- Centre piece of a two-bladed tail rotor. It sits on the tail shaft, and the two blade grips turn on it to change pitch.
- Datum: the shaft's axis; distances run outward along the blades, the same on both sides.
- Shaft: 8 mm, crossing the hub at right angles to the blades, with a flat for a set screw. It brings up to 2 N m.
- Each grip runs on two 8 × 16 × 5 ball bearings, from 14 to 19 mm and from 27.5 to 32.5 mm, with an 8 mm bore thrust bearing between them.
- The inner bearing's inner ring, 10.6 mm across, needs a shoulder at 14 mm.
- A washer at 32.5 mm must hold the whole stack against 2.3 kN outward pull at 5,800 rpm.
- Outdoors, dust.
- 200 hubs a year.

Two opposite bearing seats on one axis, under a steady pull: that is a lathe part. I turn it from pre-hardened 42CrMo4, because a thread in an 8 mm stub carries each blade.

The stubs are 8.008 mm for a light press in the bearings. Each ends in an M4 thread, 9 mm deep, for the screw that holds the washer. At 2.3 kN that screw sees 2,300 / 8.78 = 262 MPa, well within class 12.9. The stub's wall round the thread sees 2,300 / 37.8 = 61 MPa.

A 10.5 mm collar gives the shoulder at 14 mm without touching the bearing's outer ring. The middle is 18 mm in diameter, so that enough remains beside the 8.02 mm shaft hole and the M4 set screw hole: about 95 mm², or 24 MPa. The set screw bears on the shaft's flat and takes the torque.

The model, in build123d:

```python
"""Tail hub. Turned about z; the tail shaft passes along its x."""

import math
from build123d import *

PITCH = {2.5: 0.45, 3: 0.5, 4: 0.7, 5: 0.8, 6: 1, 8: 1.25, 10: 1.5, 12: 0.75, 16: 1}  # metric threads
SNUG = 0.008
TAIL_SHAFT_D = 8
TAIL_HUB = [(0, -32.5), (8 + SNUG, -32.5), (8 + SNUG, -14), (10.5, -14), (10.5, -9), (18, -9), (18, 9), (10.5, 9), (10.5, 14), (8 + SNUG, 14), (8 + SNUG, 32.5), (0, 32.5)]
HIGH = (Align.CENTER, Align.CENTER, Align.MAX)


def rounded(corners, close=True):
    """A wire of lines and arcs through corners (u, v) or (u, v, radius)."""
    points = [Vector(*c[:2]) for c in corners]
    arcs = []
    for k, (c, p) in enumerate(zip(corners, points)):
        if len(c) < 3 or not c[2] or (not close and k in (0, len(points) - 1)):
            arcs.append((p, None, p))
            continue
        a, b = (points[k - 1] - p).normalized(), (points[(k + 1) % len(points)] - p).normalized()
        half = math.acos(a.dot(b)) / 2
        leg = c[2] / math.tan(half)
        arcs.append((p + a * leg, p + (a + b).normalized() * (c[2] / math.sin(half) - c[2]), p + b * leg))
    edges = []
    for k, (start, middle, end) in enumerate(arcs):
        if middle is not None:
            edges.append(Edge.make_three_point_arc(start, middle, end))
        after = arcs[(k + 1) % len(arcs)][0]
        if (close or k < len(arcs) - 1) and (after - end).length > 1e-6:
            edges.append(Edge.make_line(end, after))
    return Wire(edges)


def outline(corners):
    """A flat face with those corners, facing up."""
    face = Face(rounded(corners))
    return face if face.normal_at().Z > 0 else -face


def chamfered(profile, size=0.5, sharp=0):
    """A turned outline of (diameter, z) corners, metal on its left, with its square outside corners broken, but for those on the "sharp" diameter."""
    points = [Vector(d / 2, z) for d, z in profile]
    out = []
    for k, p in enumerate(points):
        a, b = p - points[k - 1], points[(k + 1) % len(points)] - p
        cut = min(size, a.length / 3, b.length / 3)
        square = p.X not in (0, sharp / 2) and cut > 0.02 and a.normalized().cross(b.normalized()).Z > 0.999
        out += [p - a.normalized() * cut, p + b.normalized() * cut] if square else [p]
    return [(round(p.X, 3), round(p.Y, 3)) for p in out]


def on(point, z_dir=(0, 0, 1), x_dir=None):
    """The place at a point whose z runs along z_dir."""
    return Plane(point, x_dir=x_dir, z_dir=z_dir).location


def drill(d, depth):
    """A hole down from each current place."""
    Cylinder(d / 2, depth, align=HIGH, mode=Mode.SUBTRACT)


def tap(d, depth):
    """A blind thread, with its core hole running on."""
    drill(d, depth)
    drill(round(d - PITCH[d], 1), depth + 3 * PITCH[d])


def lathe_section(profile, size=0.5):
    return Plane.XZ * outline(chamfered(profile, size))


radius, end = TAIL_HUB[5][0] / 2, TAIL_HUB[-1][1]
with BuildPart() as hub:
    revolve(lathe_section(TAIL_HUB, size=0.3))
    with Locations(on((radius, 0, 0), (1, 0, 0))):
        drill(TAIL_SHAFT_D + 0.02, 2 * radius)
    with Locations(on((0, radius, 0), (0, 1, 0))):
        drill(4, radius)
    with Locations(*[on((0, 0, side * end), (0, 0, side)) for side in (-1, 1)]):
        tap(4, 9)

result = hub.part
```
